In an infrared rangefinder, one part must hold the receiving lens over its detector and keep the emitters' light away from it. The datum is the optical axis at the back of the circuit board, which is 1 mm thick and has 2 mm holes at x ±6.7. The detector is 1 mm wide, on the axis, with its face at z 1.5. Three emitters sit 11.5 mm from the axis at 0°, 180° and 270°. The lens is 12 mm in diameter with a 1.8 mm edge, and its flat face belongs 10.1 mm in front of the detector, within 0.1 mm of the axis. A cover leaves a 15 mm bore up to z 13.8 and 9 mm holes round the emitters. Nobody aligns the optics by hand. The workshop builds 160 a year.

Centring within 0.1 mm has to come from the part itself, so I choose resin printing, which holds small bores and pegs well. The resin must be opaque at the emitters' wavelength.

Two 1.9 mm pegs enter the board's 2 mm holes, and the lens seat is 12.1 mm. Left plain, each fit could shift by 0.05 mm, together 0.1 mm. That is the whole allowance, so any error in the print, the board's holes or the lens would break it. Crush ribs therefore take up the play: three in the seat, touching an 11.9 mm circle, and three on each peg, touching a 2.1 mm one. At nominal sizes each rib is crushed by 0.05 mm, which centres the lens and the pegs and leaves the 0.1 mm to those errors. The ribs start with a slope, so that lens and pegs enter before they bite.

The lens rests on a ledge at z 11.6, which is 1.5 plus 10.1 mm. A short lead-in above the seat guides it in. Below, a 10 mm bore leaves the light a clear way.

The barrel is 14.4 mm across and ends at z 13.5, 0.3 mm under the cover. It narrows to 12.4 mm at the board. The emitters get tubes of their own, 8.4 mm outside and 6.6 mm inside, up to z 15.6, so their light leaves ahead of the lens seat. Webs 3 mm wide and 9 mm high join tubes and barrel into one piece. Black glue, opaque at the same wavelength, holds the lens in its seat and the block on the board, and seals the barrel's foot against the emitters' light.

CAD program (CadQuery, mm):

```python
"""Optic block. Lens barrel and three emitter tubes in one, pegged to the board; it keeps the emitters' light from the detector."""

import math
import cadquery as cq

PLAY = 0.3  # a side, between printed pieces
LEAD_IN = 0.3
SENSOR_BOARD = (31.2, 25.4, 1)
CARRIER_H = 15.6
BEZEL_T = 1.8
EMITTER_R, EMITTER_ANGLES, EMITTER_TUBE, EMITTER_BORE = 11.5, (0, 180, 270), 8.4, 6.6
BARREL_D = 14.4
LENS_D = 12
LENS_EDGE = 1.8
BACK_FOCUS, CHIP_H = 10.1, 0.5  # at 850 nm; the 1 mm detector chip then sees 4.8 degrees
OPTIC_PLAY, OPTIC_HOLE = 0.05, 2  # a side, round lenses and pegs; the pegs' holes in the boards
CRUSH_RIB_D = 0.8  # round ribs, mostly sunk in the wall or peg; they fill the play and are crushed by as much again
BLOCK_PEGS, BLOCK_WEB = ((-6.7, 0), (6.7, 0)), (3, 9)
LENS_Z = SENSOR_BOARD[2] + CHIP_H + BACK_FOCUS


def polar(r, angle):
    return r * math.cos(math.radians(angle)), r * math.sin(math.radians(angle))


def locating_pin(d, length):
    return cq.Workplane("XY").circle(d / 2).extrude(length).faces(">Z").chamfer(LEAD_IN)


def emitters():
    return [polar(EMITTER_R, angle) for angle in EMITTER_ANGLES]


def lens_seat(depth, length):
    """What is bored out, down from z = 0, for a receiving lens that lies so deep: lead-in, centring seat and light way."""
    seat, stop = LENS_D / 2 + OPTIC_PLAY, LENS_D / 2 - 1
    return (
        cq.Workplane("XZ")
        .polyline([(0, 0), (0, -length), (stop, -length), (stop, -depth), (seat, -depth), (seat, LENS_EDGE - LEAD_IN - depth),
                   (seat + LEAD_IN, LENS_EDGE - depth), (seat + LEAD_IN, 0)])
        .close()
        .revolve(360, (0, 0, 0), (0, 1, 0))
    )


base, top = SENSOR_BOARD[2], CARRIER_H - BEZEL_T - PLAY
block = (
    cq.Workplane("XZ")
    .polyline([(0, base), (BARREL_D / 2 - 1, base), (BARREL_D / 2, LENS_Z - 2), (BARREL_D / 2, top), (0, top)])
    .close()
    .revolve(360, (0, 0, 0), (0, 1, 0))
)
for angle in EMITTER_ANGLES:
    web = (
        cq.Workplane("XY", origin=(*polar(EMITTER_R / 2, angle), base))
        .slot2D(EMITTER_R + BLOCK_WEB[0], BLOCK_WEB[0], angle)
        .extrude(BLOCK_WEB[1])
    )
    block = block.union(web)
block = block.union(
    cq.Workplane("XY", origin=(0, 0, base)).pushPoints(emitters()).circle(EMITTER_TUBE / 2).extrude(CARRIER_H - base)
)

peg = locating_pin(OPTIC_HOLE - 2 * OPTIC_PLAY, base + LEAD_IN)
for angle in (0, 120, 240):
    x, y = polar((OPTIC_HOLE - CRUSH_RIB_D) / 2 + OPTIC_PLAY, angle)
    peg = peg.union(locating_pin(CRUSH_RIB_D, base).translate((x, y, 0)))
# the pegs point down; turned about y, their ribs are turned back by half a turn about z
peg = peg.rotate((0, 0, 0), (0, 1, 0), 180).rotate((0, 0, 0), (0, 0, 1), 180)
for x, y in BLOCK_PEGS:
    block = block.union(peg.translate((x, y, base)))

block = block.cut(lens_seat(top - LENS_Z, top - base).translate((0, 0, top)))
# crush ribs centre the lens in its seat
for angle in (0, 120, 240):
    x, y = polar((LENS_D + CRUSH_RIB_D) / 2 - OPTIC_PLAY, angle)
    block = block.union(locating_pin(CRUSH_RIB_D, LENS_EDGE - LEAD_IN).translate((x, y, LENS_Z)))

result = (
    block.copyWorkplane(cq.Workplane("XY", origin=(0, 0, CARRIER_H)))
    .pushPoints(emitters())
    .hole(EMITTER_BORE)
)
```
